The cover of a motor-mounted drive closes a metal tray. Heights start at the joint; x runs forward from the case's middle.

- Tray: 70 mm wide, from x = -97.5 to 98, its front bowed by 1.5 mm. A gasket in its rim stands 0.3 mm proud and needs a flat face; IP65.
- M4 threads in the tray at x = 88 (±20.5 mm sideways), -26 (±28) and -92 (±29.5). The last pair lies outside the gasket.
- Parts below reach 14.6 mm high, at x = -63.5 to -32.
- The lid must be earthed to the tray.
- A clear window, 26 x 42 mm, centred at x = 32, has a seal that grips a raised land of 18 x 34 mm, 1.5 mm high. Under it: three 3 mm light pipes 11 mm to one side and 4.5 mm apart, a reset button at 3 mm, and an M3 screw 6 mm to the other side.
- Case near 90 °C; 3,000 a year.

The lid has to seal, conduct and shed heat, so it is metal: A380, die-cast with 2° of draft. A 2.2 mm roof puts the top at 17.5 mm and clears the tallest part by 0.7 mm. Toward the front the roof falls in an arc, where only lower parts lie beneath. The raised nose in the middle falls later than the room below it, so its roof thickens from 2.2 to about 5 mm at the front, where the casting cools last and may draw pores. That must change: under the nose the die's core should rise, so that the ceiling follows the nose's top 2.2 mm below it; the lower shoulders beside it keep their ceiling.

The flat rim presses on the gasket. Inside it, the room passes round the four long screws in bosses of 5.4 mm radius. Their heads sit in pockets in the top. The rear pair sits on the 3.3 mm lip.

Paint would insulate the joint, so the four long screws get seats that are spot-faced to bare metal, 7.6 mm across and 0.5 mm deep. Serrated washers there earth the lid through the screws.

The window's land is cast on, and four 3 mm holes for lights and reset and an M3 thread for the screw go through it. All lie inside the window's seal.

The model, in build123d:

```python
"""Lid."""

import functools
from math import hypot, radians, tan
from build123d import *

core_draft = 2
cast_fillet = 0.6
case_front, case_rear, case_half, case_bow, case_corner = 96.5, -97.5, 35, 1.5, 3
room_half, room_front, room_rear, room_tail_x, room_tail_half, boss_radius = 30.5, 92, -92.5, -83.5, 21, 5.4
lid_top, lid_wall, lid_lip, lid_inset, waist_x, waist = 17.5, 2.2, 3.3, 0.6, -30, 1
notch_x, notch_half, lid_rear = -86.5, 24.5, -95.5
nose_radius, nose_start, shoulder_start, nose_half = 210, 60, 43, 22.5
shoulder_step_x, shoulder_step = 40, 0.4
lid_screws = [(88, 20.5, 9.5, 20), (-26, 28, 13, 20), (-92, 29.5, lid_lip, 10)]  # x, y, seat of the head, length
lid_head_d, lid_seat_d, lock_washer = 8.4, 7.6, 0.5
lid_lines = [(6, -42, 7), (18, -66, 7), (22.6, 10, 36)]  # y, from, to
lid_field_x, lid_field = -54.5, (20, 31, 0.4)  # the sunk field behind them, left blank
window_x = 32
window_screw = (0, -6)
plinth_size = (18, 34)
plinth_height = 1.5
lights, reset_button = [(-4.5, 11), (0, 11), (4.5, 11)], (0, 3)  # about the window's middle; the button is pressed with a pin once the window is off
UP = (Align.CENTER, Align.CENTER, Align.MIN)


def slope(depth, angle):
    return abs(depth) * tan(radians(angle))


lid_points = [(x, side * y) for x, y, _, _ in lid_screws for side in (1, -1)]
lid_seats = [(x, side * y, z - lock_washer) for x, y, z, _ in lid_screws[:2] for side in (1, -1)]


def bowed_plan(side, front, corner):
    """A plan that is symmetric about X: side lists the corners with y > 0 from the front back; the front is bowed."""
    with BuildSketch() as plan:
        with BuildLine():
            Polyline((front, side[0][1]), *side, *[(x, -y) for x, y in side[::-1]], (front, -side[0][1]))
            ThreePointArc((front, -side[0][1]), (front + case_bow, 0), (front, side[0][1]))
        make_face()
        fillet(plan.vertices(), corner)
    return plan.sketch


def case_plan():
    return bowed_plan([(case_rear, case_half)], case_front, case_corner)


def rim_plan(grow):
    half, tail = room_half + grow, room_tail_half + grow
    return bowed_plan([(room_tail_x - grow, half), (room_tail_x - grow, tail), (room_rear - grow, tail)], room_front + grow, 2)


@functools.cache
def room_plan():
    """The room inside tray and lid, which passes round the screw bosses."""
    with BuildSketch() as plan:
        add(rim_plan(0))
        corners = plan.vertices()
        with Locations(*lid_points[:4]):
            Circle(boss_radius, mode=Mode.SUBTRACT)
        fillet([v for v in plan.vertices() if all((Vector(v) - Vector(c)).length > 0.01 for c in corners)
                and any(abs(hypot(v.X - x, v.Y - y) - boss_radius) < 0.01 and abs(v.Y - y) > 0.01 for x, y in lid_points[:4])], 1.2)
    return plan.sketch


def under_nose(start, top, half):
    """All that lies below the lid's top line, which falls in an arc from x = start."""
    end = case_front + 5
    with BuildPart() as below:
        with BuildSketch(Plane.XZ):
            with BuildLine():
                Polyline((start, top), (case_rear - 5, top), (case_rear - 5, -1), (end, -1), (end, tip := top - (end - start) ** 2 / (2 * nose_radius)))
                TangentArc((start, top), (end, tip), tangent=(1, 0))
            make_face()
        extrude(amount=half, both=True)
    return below.part


def lid_holes():
    """The screw holes, which the die's pins form."""
    with BuildPart() as cores:
        for x, y, z, _ in lid_screws:
            with Locations((x, y), (x, -y)):
                Cone(2.25, 2.25 + slope(z, core_draft), z, align=UP)
    return cores.part


@functools.cache
def lid_casting():
    """Without its screw holes."""
    half = case_half - lid_inset
    side = [(waist_x, half), (waist_x - 3, half - waist), (notch_x, half - waist), (notch_x, notch_half), (lid_rear, notch_half)]
    with BuildPart() as nose:
        extrude(bowed_plan([(shoulder_start - 10, nose_half + 0.6)], case_front - lid_inset / 2, 1.6), amount=lid_top + 1, dir=(0, 0, 1), taper=core_draft)
        add(under_nose(nose_start, lid_top, case_half), mode=Mode.INTERSECT)
    with BuildPart() as step:
        with Locations((shoulder_step_x, 0)):
            Box(case_front - shoulder_step_x + 3, 2 * case_half, lid_top + 1, align=(Align.MIN, Align.CENTER, Align.MIN))
        add(under_nose(shoulder_start, lid_top - shoulder_step, case_half), mode=Mode.SUBTRACT)
    with BuildPart() as room:
        extrude(room_plan().faces()[0].rotate(Axis.X, 180), amount=lid_top, dir=(0, 0, 1), taper=core_draft)
        add(under_nose(shoulder_start, lid_top - lid_wall, case_half), mode=Mode.INTERSECT)
        fillet([e for e in room.edges() if min(v.Z for v in e.vertices()) > lid_lip and hypot(e.center().X - shoulder_start, e.center().Y) > 1], cast_fillet)
    with BuildPart() as casting:
        extrude(bowed_plan(side, case_front - lid_inset - 0.4, 2), amount=lid_top + 1, dir=(0, 0, 1), taper=core_draft)
        add(under_nose(shoulder_start, lid_top, case_half), mode=Mode.INTERSECT)
        fillet([e for e in casting.edges() if min(v.Z for v in e.vertices()) > lid_lip], 1)
        add(step.part, mode=Mode.SUBTRACT)
        add(nose.part)
        extrude(case_plan(), amount=lid_lip, dir=(0, 0, 1), taper=3)
        add(room.part, mode=Mode.SUBTRACT)
        with BuildSketch(Plane.XY.offset(lid_top)):
            with Locations((window_x, 0)):
                RectangleRounded(*plinth_size, 1.5)
        extrude(amount=plinth_height, taper=3)
        with BuildSketch(Plane.XY.offset(lid_top)):
            for y, start, end in lid_lines:
                with Locations(((start + end) / 2, y), ((start + end) / 2, -y)):
                    SlotOverall(end - start, 1.8)
        extrude(amount=-0.5, taper=15, mode=Mode.SUBTRACT)
        with BuildSketch(Plane.XY.offset(lid_top)):
            with Locations((lid_field_x, 0)):
                RectangleRounded(*lid_field[:2], 1.5)
        extrude(amount=-lid_field[2], taper=15, mode=Mode.SUBTRACT)
        for x, y, z, _ in lid_screws[:2]:
            with Locations((x, y, z), (x, -y, z)):
                Cone(lid_head_d / 2 - 0.3, lid_head_d / 2 + 0.1, 8, align=UP, mode=Mode.SUBTRACT)
    return casting.part


def on_window(points):
    return [(window_x + x, y) for x, y in points]


with BuildPart() as lid:
    add(lid_casting())
    add(lid_holes(), mode=Mode.SUBTRACT)
    with Locations(*lid_seats):  # bare seats, where serrated washers earth the lid through its screws
        Cylinder(lid_seat_d / 2, lock_washer, align=UP, mode=Mode.SUBTRACT)
    with Locations(*[(x, y, lid_top + plinth_height) for x, y in on_window([*lights, reset_button, window_screw])]):
        Hole(1.5, plinth_height + lid_wall + 1)

result = lid.part
```
